A walking exoskeleton holds its wearer's trunk with two belts screwed to a back shell. The screws pass through a soft back pad, and something must keep their heads off the wearer's back.

- The pad is flat, 120 mm wide, 190 mm high and 5 mm thick, with 12 mm corners.
- From its centre, eight heads lie at x = ±48 mm and y = −77, −33, 24 and 68 mm, in 11 mm holes. They end 1 mm below the pad's face.
- The trunk may press on the pad with 970 N.
- It touches clothing and must come off for washing.
- 100 a year.

The liner only has to bridge eight small holes and feel soft, so it is one flat piece of fabric, 3 mm thick, cut from sheet. Hook and loop holds it to the pad, as a seam between them would keep it from the wash. Two strips of hook tape, 25 × 150 mm and 1 mm thick, are sewn upright to the liner's back between the two columns of heads, 5 mm clear of their holes. The pad's designer is asked to face the foam with loop cloth, 1 mm thick, into which the strips sink. The product's assembly is asked to press the liner on, and not to sew it.

It takes the pad's full outline, 120 × 190 mm with 12 mm corners, so no step lies under the wearer's back. It has no holes of its own: an unbroken face is what covers the heads.

Spread over that area, 970 N is 0.043 N/mm². Over one 11 mm hole that is about 4 N, which the cloth carries to the pad round the rim. The heads' 1 mm of depth leaves it room to sag, but only while the pad keeps its thickness. Soft foam gives 40% under less than 0.01 N/mm², which is 2 mm here, so at 970 N the heads would stand 1 mm or more proud of a soft pad and bear on the wearer's back through the cloth. The pad's designer is therefore asked for firm EVA foam, still 5 mm thick, that gives no more than 0.5 mm under 0.1 N/mm²; that is about twice the mean pressure, as a back does not press evenly. It leaves the cloth 0.5 mm to sag.

Firm foam does not swallow what lies behind it, as soft foam does, so the pad's rear face also needs room for two things. The washers under the heads, 20 mm wide and 1.2 mm thick, need a recess at each hole, 21 mm wide and 1.2 mm deep. The belts' bindings, which stand 1 mm proud from 3 to 15 mm below the pad's centre, need a groove right across, 14 mm high and 1 mm deep, with its middle 9 mm below that centre. The liner is drawn for this pad, and does not guard the back on a soft one.

The model, in FreeCAD:

```python
"""Back liner.

x is across and z is up, both from the pad's centre; the brief's y is z here.
y points to the wearer from the rear face of the pad, whose firm foam ends at y = 5.
The hook tape lies from y = 5 to 6, in the pad's loop cloth, and the liner's fabric from 6 to 9.
"""

import FreeCAD as App
import Part
from FreeCAD import Vector

BACK_PAD_T = 5
LINER_T = 3
LOOP_T = 1  # loop cloth on the pad's foam
HOOK_X, HOOK_W, HOOK_L = 25, 25, 150  # two strips of hook tape, which sink into the loop cloth

run, high, corner = 60, 190, 12  # half the width, the height and the corner radius


def block(x, y, z):
    """A box between the limits on each axis."""
    return Part.makeBox(x[1] - x[0], y[1] - y[0], z[1] - z[0], Vector(x[0], y[0], z[0]))


def about(size, middle=0):
    return middle - size / 2, middle + size / 2


# covers the screw heads that lie in the pad
liner_y = BACK_PAD_T + LOOP_T
blank = block(about(2 * run), (liner_y, liner_y + LINER_T), about(high))
corners = [e for e in blank.Edges if abs(e.BoundBox.YLength - LINER_T) < 0.01]
blank = blank.makeFillet(corner, corners)

# hook tape
tapes = [
    block(about(HOOK_W, side * HOOK_X), (BACK_PAD_T, BACK_PAD_T + LOOP_T), about(HOOK_L))
    for side in (-1, 1)
]

result = blank.multiFuse(tapes).removeSplitter()
Part.show(result)
```
